The cargo bay in the drone's fuselage needs its two side walls, 60 a year, interchangeable left and right if possible. They hang the hull, batteries and engine from the wing: about 370 N each at 3.8 g.

Datum: the hull's floor at the front frame's rear face, y aft, z up. The rear frame's face is at y = 320. Both frames are 6 mm thick, with slots 40.4 mm high and 4.4 mm wide centred at z = 43 and 173. A 12 mm square metal rail lies along the inside at the top, its upper face at z = 219, with M4 screws at z = 213 and y = 12, 135 and 265. The cargo beam's M4 screws pass at y = 174.5 and 185.5, same height. The door hinge takes M3 screws at z = 12.5, y = 50, 170 and 290, with lock nuts on the wall's outer face. The foot is bonded to the hull.

Keep it light.

A flat panel with tabs locates itself in both frames and needs no fixture for bonding. I cut it by laser from 4 mm plywood, varnished except where it is bonded. Being flat, it fits either side.

The wall is 320 mm long and 219 mm high. Two 40 mm tabs at each end pass through the full 6 mm of the frames.

Three windows of 64 x 120 mm save about 60 g a wall. The posts between and beside them are 31 to 33 mm wide, 128 mm in all. Under 370 N they see 370 / (128 x 4) = 0.7 MPa, so stiffness and handling set the thickness, not strength. The window corners have a 24 mm radius.

Above the windows a solid band carries the rail; below them another carries the hinge. The holes for M4 screws are 4.2 mm. That is too wide for the hinge's M3 screws: their nuts, 5.5 mm across flats, would bear on a rim of only 0.65 mm and sink into the plywood. These three holes are therefore 3.4 mm, and each nut gets a 7 mm washer, which bears on a rim of 1.8 mm. The two lower corners are cut off by 15 mm.

CAD program (FreeCAD, mm):

```python
"""Bay wall.

y runs aft and z up, as in the brief, but from the aircraft's origin: the brief's datum lies at y = -130, z = 207.
"""

import FreeCAD as App
import Part
from FreeCAD import Vector

GLUE = 0.1
BELLY_Z = 205
SHELL = 2
PAD_Z = 426
FRAME_T = 6
BAY_FROM = -130
BAY_TO = 190
BAY_WALL = 4
TABS_Z = (250, 380)
TAB_L = 40
RAIL = 12
RAIL_SCREWS_Y = (-118, 5, 135)
HOOK_Y = 50
BEAM_SCREW_Y = 5.5
DOOR_HINGE = (127.5, 205.5)
LEAF = 20
LEAF_SCREWS_Y = (-80, 40, 160)
BEAM_SCREWS_Y = [HOOK_Y + side * BEAM_SCREW_Y for side in (-1, 1)]


def window(y, z, width, height, radius):
    box = Part.makeBox(BAY_WALL, width, height, Vector(-BAY_WALL / 2, y - width / 2, z - height / 2))
    return box.makeFillet(radius, [e for e in box.Edges if e.BoundBox.XLength > BAY_WALL / 2])


def hole(y, z, radius):
    return Part.makeCylinder(radius, BAY_WALL + 2, Vector(-BAY_WALL / 2 - 1, y, z), Vector(1, 0, 0))


foot = BELLY_Z + SHELL + 2 * GLUE
corner = 15
outline = [
    (BAY_FROM + corner, foot),
    (BAY_TO - corner, foot),
    (BAY_TO, foot + corner),
    (BAY_TO, PAD_Z),
    (BAY_FROM, PAD_Z),
    (BAY_FROM, foot + corner),
]
points = [Vector(-BAY_WALL / 2, y, z) for y, z in outline]
wall = Part.Face(Part.makePolygon(points + points[:1])).extrude(Vector(BAY_WALL, 0, 0))

tabs = [
    Part.makeBox(
        BAY_WALL,
        BAY_TO - BAY_FROM + 2 * FRAME_T,
        TAB_L,
        Vector(-BAY_WALL / 2, BAY_FROM - FRAME_T, z - TAB_L / 2),
    )
    for z in TABS_Z
]
wall = wall.fuse(tabs).removeSplitter()

cuts = [window(y, 325, 64, 120, 24) for y in (-65, 30, 125)]
cuts += [hole(y, PAD_Z - RAIL / 2, 2.1) for y in (*RAIL_SCREWS_Y, *BEAM_SCREWS_Y)]
cuts += [hole(y, DOOR_HINGE[1] + LEAF - 6, 1.7) for y in LEAF_SCREWS_Y]  # M3, with a 7 mm washer under each nut
wall = wall.cut(cuts)

result = wall
Part.show(result)
```
